Two AAA cells lie side by side in a toy's battery bay, and this contact joins them at one end. Datum: the bay's end wall, midway between the cells; z = 0 is the pad's underside.

The cells' axes are at y = ±5.9, z = 7. One shows its plus pip, 3.7 mm across. The other's minus end presses with up to 6 N on a coil spring, 5.5 across, that is soldered to the contact. Current is 25 mA.

The bay is 22.5 mm wide, its door at z = 1.4 and its roof from 12.5 to 13.8. The roof has a slot at y = 0, 3.6 long and 0.5 wide, against the wall. It widens to 1 mm at both mouths: below into the bay, as a lead-in, and above outward over the wall, as room for a bend. Beside the plus pip two ribs, 1.1 wide, stand out from the wall at 2.8 mm to either side, from the roof down to z = 6. They keep a reversed cell off. With the cells out, the contact must stay put. 100,000 a year.

A flat plate is the cheapest thing that joins both cells, so it is stamped from 0.3 mm DC01 strip. Nickel keeps it from rusting and takes the solder. The wall behind it carries the spring's 6 N, so the plate needs no stiffness of its own.

It is 21.4 mm wide and 10.7 high. Slots of 1.3 mm, open at the top, pass the ribs with 0.1 mm a side. They are cut for both cells, though only one has ribs, so the blank fits either way round. Below them a band 4 mm high joins the two sides.

A tail, 3.2 mm wide, goes up through the roof's slot and is bent down flat on top. The plate's upper edge then seats under the roof, and the contact stays upright with the cells out. The bend's inner radius equals the strip's thickness, which soft DC01 takes without cracking.

The model, in CadQuery:

```python
"""Bridge contact."""

import cadquery as cq

PLAY = 0.1  # a side, in running fits and registers
CELL_Y = 5.9
BAY_TOP_Z = 12.5
BAY_ROOF_Z = BAY_TOP_Z + 1.3
GUARD_Y = 2.8
GUARD_W = 1.1
GUARD_Z = 6
STRIP_T, CONTACT_W, CONTACT_Z = 0.3, 9.6, (1.8, BAY_TOP_Z)
TAIL_W, TAIL_L, TAIL_R = 3.2, 3.7, 0.3
TAIL_FOLD_Z = BAY_ROOF_Z - TAIL_R
SIDES = (-1, 1)


def contact_plate(cells):
    """The plate of a contact for cells at these places: slots from its upper edge pass the bay's shoulders."""
    (foot, top), half = CONTACT_Z, max(cells) + CONTACT_W / 2
    slot_foot = GUARD_Z - 0.2
    slots = (
        cq.Workplane("YZ")
        .pushPoints([(y + side * GUARD_Y, (slot_foot + top) / 2) for y in cells for side in SIDES])
        .rect(GUARD_W + 2 * PLAY, top - slot_foot)
        .extrude(STRIP_T)
    )
    return (
        cq.Workplane("YZ")
        .center(0, (foot + top) / 2)
        .rect(2 * half, top - foot)
        .extrude(STRIP_T)
        .cut(slots)
    )


def make_contact(cells):
    """Its back lies on x = 0; the tail goes up through the bay's roof and is bent down flat on it toward -x, which holds the shoulders against the roof."""
    top = CONTACT_Z[1]
    tail = (
        cq.Workplane("XZ")
        .moveTo(0, top)
        .lineTo(0, TAIL_FOLD_Z)
        .tangentArcPoint((-TAIL_R, BAY_ROOF_Z), relative=False)
        .lineTo(-TAIL_R - TAIL_L, BAY_ROOF_Z)
        .lineTo(-TAIL_R - TAIL_L, BAY_ROOF_Z + STRIP_T)
        .lineTo(-TAIL_R, BAY_ROOF_Z + STRIP_T)
        .tangentArcPoint((STRIP_T, TAIL_FOLD_Z), relative=False)
        .lineTo(STRIP_T, top)
        .close()
        .extrude(TAIL_W / 2, both=True)
    )
    return contact_plate(cells).union(tail)


BRIDGE_CONTACT = [-CELL_Y, CELL_Y]

result = make_contact(BRIDGE_CONTACT)
```
